Design the post through which a car battery module delivers 120 A through a quick charge and 240 A for ten seconds, to a link held by an M6 screw in a thread at least 9 mm deep. It stands on the front face of a 2 mm copper busbar, 22 mm wide and flat from 4 mm below the post's axis to 7 mm above it; from that face, the case's seam ends 7.5 mm forward and the contact face must lie at least 10 mm beyond the seam, while an insulating collar made to take the post's torque reaches 18 mm forward. The post passes centrally through a 20.5 mm square window in the earthed case with at least 3 mm clearance, takes 5.5 N m of tightening and a 150 N push or pull, and is needed 2,400,000 times a year at -25 to 60 °C.

A screw tightened to 5.5 N m needs a firm thread, and 120 A needs a good conductor. Chromium-zirconium copper gives both. At 2,400,000 a year the post is cold headed from wire, then drilled and tapped.

It is square so that the collar can hold it against turning; a round post would leave the torque to its joint with the busbar. The side is 14 mm, which leaves 3.25 mm to the window. Round the thread there are about 196 - 28 = 168 mm² of copper, or 0.7 A/mm² at 120 A.

The length of 19 mm puts the contact face 11.5 mm beyond the seam and 1 mm proud of the collar, so the link seats on copper.

The M6 thread is 12 mm deep, and the drill goes 2.5 mm further to give the tap room. The hole is blind, so the foot stays whole for brazing. It meets the busbar over 14 x 11 mm.

The model, in OpenSCAD:

```openscad
// Power terminal.

$fn = 96;

terminal_l = 19;
terminal_r = 1;

// ISO 261 M6 x 1
power_sq = 14;
power_m = 6;
power_drill = 5;
power_deep = 12;

drill_past = 2.5;
thread_lead = 0.3;

eps = 0.01;

// A terminal's outline.
module outline(size, radius = terminal_r) {
    offset(r = radius)
        square(size - 2 * radius, center = true);
}

// A threaded hole down from z = 0, with its drill's end and a 90 degree lead.
module threaded_hole(thread, drill, deep) {
    rotate_extrude()
        polygon([
            [0, -deep - drill_past],
            [drill / 2, -deep - drill_past],
            [drill / 2, -deep],
            [thread / 2, -deep],
            [thread / 2, -thread_lead],
            [thread / 2 + thread_lead + eps, eps],
            [0, eps]
        ]);
}

difference() {
    linear_extrude(terminal_l)
        outline(power_sq);
    translate([0, 0, terminal_l])
        threaded_hole(power_m, power_drill, power_deep);
}
```
